- Carries 250 A continuously, and 4 kA for one second, from a cable clamp to a switching contact.
- Datum: centre of the pole; y runs outward to the cable.
- Contact tip, 10 × 10, brazed on top at y 16.
- A moving carrier and its guides fill the space up to y 9.
- Cable clamp: a box 21 long at y 51, with a window 22.8 wide, threaded over the outer end. The cable lies on top.
- Plastic housing: two ribs, 3.2 thick at y 19.5, leave 18.5 between them; a boss for a 3 mm screw stands at y 31.
- An arc chute stands flat on top from y 21.2 to 37.7.
- Contact force: up to 44 N, downward.
- 160,000 a year.

Current sets the section. Copper strip 22 × 4 fills the clamp's window, and the narrowest place, 18 × 4 = 72 mm², runs at 3.5 A/mm². A second at 4 kA warms it by less than 25 K.

The housing's ribs enter two notches and fix the bar lengthwise, so the screw only has to hold it down. The arc chute stands over that screw, so its head must lie flush: the 3.2 mm hole is countersunk to 6.

The bar runs from y 10.5, clear of the carrier, to y 61.5, the far end of the clamp. Corners of 2 mm help the clamp box over the end. At 160,000 a year the outline is blanked from strip in one stroke, then drilled and silvered.

CAD program (CadQuery, mm):

```python
"""Fixed bar. Two notches key it to ribs of the base, and a countersunk screw holds it down."""

import cadquery as cq

TERMINAL_Y = 51
COPPER = 4
BAR_W = 22
BAR_NECK = 18
BAR_START = 10.5
BAR_SCREW_Y, BAR_HOLE, BAR_SINK = 31, 3.2, 6
BOX_L = 21
BAR_END = TERMINAL_Y + BOX_L / 2
CHUTE_Y = 21.2
KEY_RIB = 3.3

drilled = True

near, far = CHUTE_Y - KEY_RIB - 0.2, CHUTE_Y + 0.1


def notch_edges(x):
    """A filter for the upright edges of the notches at x to either side."""
    return lambda e: abs(abs(e.Center().x) - x) < 0.01 and near - 0.01 < e.Center().y < far + 0.01


notches = (
    cq.Workplane("XY")
    .pushPoints([(x, (near + far) / 2) for x in (-BAR_W / 2, BAR_W / 2)])
    .rect(BAR_W - BAR_NECK, far - near)
    .extrude(COPPER)
)

bar = (
    cq.Workplane("XY")
    .center(0, (BAR_START + BAR_END) / 2)
    .rect(BAR_W, BAR_END - BAR_START)
    .extrude(COPPER)
    .edges("|Z").fillet(2)
    .cut(notches)
)
bar = bar.edges("|Z").filter(notch_edges(BAR_W / 2)).fillet(0.8)
bar = bar.edges("|Z").filter(notch_edges(BAR_NECK / 2)).fillet(0.4)

if drilled:
    bar = (
        bar.copyWorkplane(cq.Workplane("XY", origin=(0, BAR_SCREW_Y, COPPER)))
        .pushPoints([(0, 0)])
        .cskHole(BAR_HOLE, BAR_SINK, 90)
    )

result = bar
```
